Inside a spindle's nose, six hardened steel segments grip the tool holder when a cone is drawn back between them. A guide keeps the segments evenly spaced and the cone's stem central. Distances are from the tool face.

- Shaft bore: 35 mm, with a flat bottom at 84 mm.
- Segments: 8.5 mm wide, 60 degrees apart. They rock by 4.5 degrees about heels at 57 mm and radius 20 mm, in a groove of the shaft. Their rear ends lie at 65 mm and are hollowed round the stem to radius 9.05 mm.
- A garter spring and its raised seat surround the segments up to 45.5 mm.
- Cone stem: 18 mm across, hardened. Its rear end lies at 84 mm with no tool, 82 with a tool clamped and 74 released.
- The gripping force bypasses the guide. Grease paste is renewed weekly.
- Yearly need: 300.

Hardened steel slides on this part at each tool change, with only paste between, so I make it of phosphor bronze, which doesn't seize on steel. It is turned, and its slots are milled.

The outside is 34.95 mm, which leaves 0.025 mm all round for bonding it into the shaft. It stands on the bore's bottom.

The rear part has an 18.08 mm bore from 66.2 to 84 mm. It holds the stem over 15.8 mm with a tool clamped, and still over 7.8 mm when released.

Three slots cut right across the front make six fingers. The slots are 8.7 mm wide, for 0.1 mm of play on each side of a segment, and open outward so that the heels reach their groove. The fingers start at 46 mm, just behind the garter spring's seat.

When a segment rocks, the two inner corners of its hollow rear end swing back the most. They sit 4.25 mm to either side of its middle, so they lie √(9.05² − 4.25²) = 7.99 mm out from the axis and 12.01 mm inward of the heel. They swing back by about 12.01 × sin 4.5° = 0.94 mm. The slot's floor, 1.2 mm behind them, leaves over 0.25 mm.

The part in build123d (millimetres):

```python
"""Gripper guide. Its fingers space the segments, and its bore guides the cone."""

from math import radians, tan
from build123d import *

def spaced(count, first=0):
    return tuple(first + k * 360 / count for k in range(count))


SLIDE = 0.025
GRIPPER_R = 17.5
CONE_SEAT_Z = 84
STEM_R = 9
SEGMENTS = spaced(6)
SEGMENT_W = 8.5
FINGER_Z = 46
FINGER_ROOT_Z = 66.2
GUIDE = ([(GRIPPER_R - SLIDE, FINGER_Z, 0.3), (GRIPPER_R - SLIDE, CONE_SEAT_Z, 0.8)],
         [(12, FINGER_Z), (12, FINGER_ROOT_Z), (STEM_R + 0.04, FINGER_ROOT_Z), (STEM_R + 0.04, CONE_SEAT_Z)])


def places(holes, sink=0):
    """Each mouth of a pattern, with Z pointing out of the metal."""
    out = {"front": Rot(180, 0, 0), "rear": Rot(0, 0, 0), "rim": Rot(0, 90, 0)}[holes.way]
    return [Rot(0, 0, a) * Pos(holes.r, holes.aside, holes.z) * Rot(0, holes.lean, 0) * out * Pos(0, 0, -sink) for a in holes.angles]


def turned(section, grooves=(), patterns=None):
    """Revolves a section with its grooves, then cuts its holes."""
    points = section[0] + section[1][::-1]
    with BuildPart() as part:
        with BuildSketch(Plane.XZ) as half:
            with BuildLine():
                Polyline([p[:2] for p in points], close=True)
            make_face()
            for r, z, size in (p for p in points if len(p) == 3):
                corner = half.vertices().sort_by_distance((r, z))[0]
                chamfer(corner, size) if size > 0 else fillet(corner, -size)
            for g in grooves:
                over = 0.1 if g.mouth > g.floor else -0.1
                with Locations(((g.floor + g.mouth + over) / 2, g.z + g.width / 2)):
                    Rectangle(abs(g.mouth + over - g.floor), g.width, mode=Mode.SUBTRACT)
        revolve(axis=Axis.Z)
        drill(patterns or {})
    return part.part


def drill(patterns):
    """Cuts hole patterns in the part that is being built; blind holes end in the drill's point."""
    down = (Align.CENTER, Align.CENTER, Align.MAX)
    for holes in patterns.values():
        with BuildPart(mode=Mode.PRIVATE) as tool:
            Cylinder(holes.d / 2, holes.depth, align=down)
            with Locations((0, 0, -holes.depth)):
                Cone(0, holes.d / 2, holes.d / 2 * tan(radians(31)), align=down)
            for step in filter(None, (holes.thread, holes.bore)):
                Cylinder(step[0] / 2, step[-1], align=down)
        with Locations(*places(holes)):
            add(tool.part, mode=Mode.SUBTRACT)


with BuildPart() as part:
    add(turned(GUIDE))
    with BuildSketch(Plane.XY.offset(FINGER_Z)):
        for angle in SEGMENTS[:3]:
            Rectangle(3 * GRIPPER_R, SEGMENT_W + 0.2, rotation=angle)
    extrude(amount=FINGER_ROOT_Z - FINGER_Z, mode=Mode.SUBTRACT)

result = part.part
```
